This part carries a 2U patch-cord duct on the front of a 19-inch rack, indoors. Four M6 screws on 465.1 x 76.2 mm centres hold it; it is 482.6 mm wide and 88.1 mm high, and the posts are 450 mm apart. Two rows of plastic finger strips, 441.5 mm long, push on from the front. Their 2.0 mm slots are centred 33 mm above and below the middle and bottom 25.2 mm ahead of the posts. Barbs 8 mm wide stand in the slots' outer sides, 11.7 to 15.25 mm ahead of the posts, at x = -200, -111.1, -22.2, 66.7, 111.1 and 200 mm above, mirrored below. Each row's joint, at x = 88.9 mm above, must keep its gap. Bundles of cords 38 mm thick pass to the rear at several points. Cords weigh up to 50 N, centred some 50 mm ahead. We need 12,000 a year.

The strips' slots want a 2 mm edge in two places, so one 2 mm DC01 pressing does everything: a web, two ears and two flanges reaching 25 mm forward. At 12,000 a year a progressive die pierces, notches and bends it; brushing and black powder follow. The coat makes the flanges about 2.14 mm thick, so the slots grip.

The barb holes are 10 x 5 mm, centred 13 mm ahead of the posts, with 1 mm spare at each side of a barb. The two beside each joint are only 8.4 mm wide and locate the strips there.

Three 140 x 50 mm windows pass the bundles. The outer ones end level with the flanges, so the load reaches the ears through narrow necks. A 12 mm corner radius leaves 9.6 mm between window and flange relief; a square corner would leave 6. The reliefs stop 31 mm from the middle, where the bends begin. The 12 x 7 mm rack slots give M6 screws some play.

The model, in CadQuery:

```python
"""Back panel."""

import cadquery as cq

SHEET, PUNCH_R = 2, 1
PANEL_W, PANEL_H = 482.6, 88.1
SLOT_SPAN_X, SLOT_SPAN_Z, SLOT_L, SLOT_W = 465.1, 76.2, 12, 7
EAR_W, EAR_R = 18.5, 3
DUCT_W = 440
WINDOW_W, WINDOW_H, WINDOW_R, WINDOW_PITCH = 140, 50, 12, 150
ROW_Z = 33  # middles of the flanges and of the strips' slots, from the panel's middle
FLANGE_REACH, FLANGE_R, BEND_R = 25, 2, 1
RELIEF_Z = 31  # the reliefs end where the bends begin, to leave the ears' necks wide
CATCH_W, CATCH_L, CATCH_Y = 10, 5, -13  # holes in the flanges for the strips' barbs
LOCATE_W = 8.4  # the two holes beside a row's joint are narrower and locate its strips
PITCH = 44.45
LONG, SHORT = 7, 3  # fingers on a strip; the lower row is the upper one turned over
MID = PANEL_H / 2
STRIP_X = {LONG: -SHORT * PITCH / 2, SHORT: LONG * PITCH / 2}


def finger_xs(count):
    return [(i - (count - 1) / 2) * PITCH for i in range(count)]


JOINT_X = (LONG - SHORT) * PITCH / 2
CATCH_XS = [STRIP_X[n] + x for n in (LONG, SHORT) for x in finger_xs(n)[::2]]
CATCHES = [(x, LOCATE_W if abs(x - JOINT_X) < PITCH else CATCH_W) for x in CATCH_XS]

# web and flanges
channel = (
    cq.Workplane("XY")
    .box(DUCT_W, FLANGE_REACH, 2 * ROW_Z + SHEET)
    .translate((0, -FLANGE_REACH / 2, 0))
    .edges("|X and >Y")
    .fillet(BEND_R + SHEET)
)
inside = (
    cq.Workplane("XY")
    .box(DUCT_W, FLANGE_REACH, 2 * ROW_Z - SHEET)
    .translate((0, -SHEET - FLANGE_REACH / 2, 0))
    .edges("|X and >Y")
    .fillet(BEND_R)
)
panel = channel.cut(inside).edges("|Z and <Y").fillet(FLANGE_R)

# ears
ears = (
    cq.Workplane("XZ")
    .rarray(PANEL_W - EAR_W, 1, 2, 1)
    .rect(EAR_W, PANEL_H)
    .extrude(SHEET)
    .edges("|Y")
    .fillet(EAR_R)
)
necks = cq.Workplane("XZ").rect(PANEL_W, 2 * RELIEF_Z).extrude(SHEET)
slots = (
    cq.Workplane("XZ")
    .rarray(SLOT_SPAN_X, SLOT_SPAN_Z, 2, 2)
    .slot2D(SLOT_L, SLOT_W)
    .extrude(SHEET)
)
panel = panel.union(ears.union(necks).cut(slots))

# cord windows
windows = (
    cq.Workplane("XZ")
    .rarray(WINDOW_PITCH, 1, 3, 1)
    .rect(WINDOW_W, WINDOW_H)
    .extrude(SHEET)
    .edges("|Y")
    .fillet(WINDOW_R)
)
panel = panel.cut(windows)

# catch holes
for side in (1, -1):
    for width in (CATCH_W, LOCATE_W):
        holes = (
            cq.Workplane("XY")
            .pushPoints([(side * x, CATCH_Y) for x, w in CATCHES if w == width])
            .rect(width, CATCH_L)
            .extrude(side * MID)
            .edges("|Z")
            .fillet(PUNCH_R)
        )
        panel = panel.cut(holes)

result = panel
```
